Join a motor shaft to the pump shaft below it, whose only bearing is a bush at its foot. Datum: the lower end of the motor shaft, heights upward, in mm.

Both shafts are 8 in diameter, with a flat 3.5 from the axis. The motor's flat covers its last 12. The pump shaft's top is at about −1.5 and has a flat 8 long; its height must be adjustable by a millimetre or so at assembly, to set the impeller's running gap.

The joint turns inside a tube of 25 bore. Once the pump is together, the only access is a 14 mm window in that tube, centred at −6. The upper connection can be made earlier, on the bench. An 18 bore starts at +9, a seal at +16.

The motor gives 40 W at 2,800 rpm. Vapour of ethanol or glycol-water surrounds the joint, down to −20 °C. 1,000 a year.

The torque is small: 40 W / 293 rad/s = 0.14 N·m, or about 34 N at the shaft's surface. A rigid sleeve with set screws carries that, and it centres the pump shaft's top.

The sleeve is turned from 304 bar, which the vapour does not attack. It is 16 mm in diameter, 20 mm long and bored 8 mm right through: the motor shaft fills the upper half, and the pump shaft about 8.5 mm of the lower. Nothing inside sets the pump shaft's height; it slides until the impeller's gap is right, and is then locked.

Two M4 threads enter from one side, 5 mm from each end. Both screws land on flats, so they drive positively and leave no burr on the round. The lower one sits at −5, within the window, where a key reaches it. The upper one is tightened on the bench.

Walls of 4 mm hold the threads and leave 4.5 mm to the tube, 1 mm to the 18 bore.

The part in build123d (millimetres):

```python
"""Coupling. Its lower end is at z = 0, so the lower end of the motor shaft, the brief's datum, is at z = 10."""

from build123d import *

SHAFT_D = 8
COUPLING_D, COUPLING_L, SET_SCREW_Z = 16, 20, (5, 15)
X, Y, Z = Vector(1, 0, 0), Vector(0, 1, 0), Vector(0, 0, 1)
CUT = Mode.SUBTRACT


def at(point, way=Z):
    """The place whose z axis leaves a point along a way."""
    return Plane(point, x_dir=Y if Vector(way).X else X, z_dir=way).location


def turned(profile):
    """A solid of revolution from (radius, z) corners."""
    with BuildPart() as p:
        with BuildSketch(Plane.XZ):
            Polygon(*profile, align=None)
        revolve(axis=Axis.Z)
    return p.part


def ring(outside, bore, length):
    return turned([(bore / 2, 0), (outside / 2, 0), (outside / 2, length), (bore / 2, length)])


def pierce(places, d, reach=5):
    """Round holes through the wall at each place of the piece being built."""
    with Locations(*places):
        Cylinder(d / 2, 2 * reach, mode=CUT)


with BuildPart() as p:
    add(ring(COUPLING_D, SHAFT_D, COUPLING_L))
    pierce([at((COUPLING_D / 2, 0, z), X) for z in SET_SCREW_Z], 4, reach=COUPLING_D / 2)

result = p.part
```
